A camera looks out of an underwater hull through this window. Distances are from the flat face of the hull's front cap, forward positive.

- The lens's pupil is 8.0 mm behind the face, and its field is 95°. It focuses from 50 mm. That field must stay 95° under water.
- The face has a 27 mm bore and, round it, an O-ring groove from 29.5 to 33.9 mm diameter.
- A screwed ring holds the window. Its recess is 37.3 mm across and 2.6 mm deep; its lip has a 33.4 mm bore up to 4.4 mm, then opens as a cone to 46 mm at 8.8 mm. The O-ring lifts the window 0.1 mm, against the lip.
- Nothing may reach further than 13 mm forward, where the vehicle's face lies.
- Outside pressure 1.0 MPa; knocks; -10 to 60 °C.
- 8,000 a year.

Refraction decides the shape: a flat window would cut the 95° field to about 67°. A dome whose two faces share their centre with the pupil lets every ray cross square. Under water it shows even a far scene only about 65 mm from the pupil, which this lens can still focus. The outer radius is 19.6 mm, the inner 17.1 mm, and the centre lies 8.1 mm behind the underside. The inner edge leaves 102° clear.

Clear polycarbonate takes knocks that would crack acrylic, and it is moulded to its optical shape in a polished tool. The dome's wall is an even 2.5 mm. At depth it sees 1.0 x 19.6/(2 x 2.5) = 4 MPa.

The flange is 37 mm across and also 2.5 mm thick. Its flat underside covers the O-ring, and its 2 mm shoulder bears on the ring's lip. Polycarbonate is sensitive to notches: where dome and flange met in a sharp corner, a knock could start a crack. So the corner at the shoulder has a 0.3 mm radius, and so has the one at the bore inside. The outer radius takes 0.16 mm of the shoulder, but the flange has 0.15 mm of play to each side in its recess, which can leave only 0.05 mm of the 0.2 mm between dome and lip. So the ring's designer is asked for a 0.2 mm chamfer on the edge of the lip's bore that faces the shoulder; then at least 0.25 mm is free for the radius. The dome rises to 11.6 mm from the cap's face, behind the vehicle's face. A small flat, 18 mm from the axis, takes the gate, away from both the seal face and the view.

The model, in build123d:

```python
"""Dome window. A flat on the flange takes the gate."""

import math
from build123d import *

LENS_BORE = 27
DOME_D, DOME_RISE, DOME_T, DOME_FLANGE_D, DOME_FLAT = 33, 9, 2.5, 37, 18
DOME_R = ((DOME_D / 2) ** 2 + DOME_RISE ** 2) / (2 * DOME_RISE)
FOOT_R = 0.3  # where dome and flange meet, outside and inside: a sharp corner would start cracks


def dome_lens(wall=0):
    """The port from outside, or from inside; its flange stands on z = 0."""
    radius, centre = DOME_R - wall, DOME_T + DOME_RISE - DOME_R
    edge = LENS_BORE / 2 - 0.1 if wall else DOME_D / 2
    foot = (edge, centre + math.sqrt(radius ** 2 - edge ** 2))
    flange = [(LENS_BORE / 2, 0)] if wall else [(DOME_FLANGE_D / 2, 0), (DOME_FLANGE_D / 2 - 0.05, DOME_T)]
    with BuildPart() as body:
        with BuildSketch(Plane.XZ) as section:
            with BuildLine():
                Polyline((0, centre + radius), (0, 0), *flange, foot)
                TangentArc((0, centre + radius), foot, tangent=(1, 0))
            make_face()
            fillet(section.vertices().sort_by_distance((*foot, 0))[0], FOOT_R)
        revolve(axis=Axis.Z)
    return body.part


with BuildPart() as window:
    add(dome_lens())
    split(bisect_by=Plane.YZ.offset(DOME_FLAT), keep=Keep.BOTTOM)
    add(dome_lens(DOME_T), mode=Mode.SUBTRACT)

result = window.part
```
